Under the nose of a foam toy aircraft, one small leg holds a free-running wheel. The toy stands on it, and lands on it hard. Heights are from the wheel's axis.

- Wheel: 12.8 mm across, hub 3.3 mm long.
- Axle: steel pin, 1.5 × 6 mm, with a 1.7 mm knurl over the last 1.1 mm. It must stay fixed in the leg.
- Foam seat: flat, facing down, 12.8 mm up, in a recess 8.6 mm wide and 11.1 mm long.
- Above the seat, a socket 1.5 mm wide, 6.1 mm long and 4.7 mm deep, on the same centre. Length runs fore and aft.
- A fall puts 16 N upward on the wheel.
- The foam must not be punched in.
- 200,000 a year. Slides in the tool only where they can't be avoided.

The foam is the weak side of this joint, so the leg spreads its load. A flange of 8 × 10.5 mm bears on the seat with about 75 mm² outside the peg, which brings 16 N down to 0.21 MPa. The peg, 1.4 × 6 mm and 4.5 mm high, is flat, so the leg can't twist, and it gives the glue its area.

Below the flange stands a fork in ABS with a gap of 3.6 mm, 0.15 mm each side of the hub. The prongs are 1.15 mm thick and widen from 4.2 mm at the axle to about 6.3 mm at the top, with a broader shoulder under the flange. A web joins them and ends 0.8 mm above the wheel. At the axle each prong carries 8 N on 1.5 × 1.15 mm, or 4.6 MPa.

The axle holes are 1.5 mm, so the knurl bites into one prong. These holes and the small windows above them run crosswise, and the mould needs one slide for them.

The model, in build123d:

```python
"""Nose leg."""

import math
from build123d import *

DRAFT = 0.6
WHEEL_D = 12.8
AXLE_Z = WHEEL_D / 2
AXLE_SEAT = 1.5
NOSE_SEAT = 19.2
FORK_GAP, PRONG_T, PRONG_W, PRONG_TAPER = 3.6, 1.15, 4.2, 5
NOSE_SHOULDER = (9.6, 3.6)  # length and depth of the nose fork's head
LEG_FLANGE, LEG_PEG = (8, 10.5, 1), (1.4, 6, 4.5)


def tan(degrees):
    return math.tan(math.radians(degrees))


def drafted(w, l, z0, z1, draft, r=0, at=(0, 0)):
    """A block of w by l at z0 that narrows toward z1."""
    with BuildPart() as block:
        with BuildSketch(Plane.XY.offset(z0)):
            with Locations(at):
                RectangleRounded(w, l, r) if r else Rectangle(w, l)
        extrude(amount=z1 - z0, taper=draft)
    return block.part


def leg_holes(reach=4):
    """The axle's press seat and the window above it, through both prongs."""
    with BuildPart() as holes:
        with BuildSketch(Plane.YZ):
            Circle(AXLE_SEAT / 2)
            with Locations((0, 3.6)):
                RectangleRounded(1.6, 2.4, 0.4)
        extrude(amount=reach, both=True)
    return holes.part


seat = NOSE_SEAT
shoulder = NOSE_SHOULDER

top, half = seat - AXLE_Z - LEG_FLANGE[2], FORK_GAP / 2
wide = PRONG_W / 2 + top * tan(PRONG_TAPER)
with BuildPart() as part:
    with BuildSketch(Plane.YZ):
        Polygon((-wide, top), (-PRONG_W / 2, 0), (PRONG_W / 2, 0), (wide, top), align=None)
        Circle(PRONG_W / 2)
        if shoulder:
            long, deep = shoulder
            with Locations((0, top)):
                Trapezoid(long, deep, 80, align=(Align.CENTER, Align.MIN), rotation=180)
    extrude(amount=half + PRONG_T + 1, both=True)
    add(drafted(2 * (half + PRONG_T + top * tan(DRAFT)), 20, top, -PRONG_W, DRAFT), mode=Mode.INTERSECT)
    add(drafted(FORK_GAP + 0.1, 20, -PRONG_W, top, DRAFT), mode=Mode.SUBTRACT)
    # Web between the prongs, above the wheel
    add(drafted(FORK_GAP + 1, 1.2, top, WHEEL_D / 2 + 0.8, DRAFT))
    add(drafted(*LEG_FLANGE[:2], top, top + LEG_FLANGE[2], 1, 1))
    add(drafted(*LEG_PEG[:2], top + LEG_FLANGE[2], top + LEG_FLANGE[2] + LEG_PEG[2], 1))
    chamfer(part.faces().sort_by(Axis.Z)[-1].edges(), 0.3)
    under = part.faces().filter_by(Plane.XY).filter_by(lambda face: abs(face.center().Z - top) < 0.01)[0]
    fillet(under.inner_wires()[0].edges(), 0.3)
    add(leg_holes(), mode=Mode.SUBTRACT)

result = part.part
```
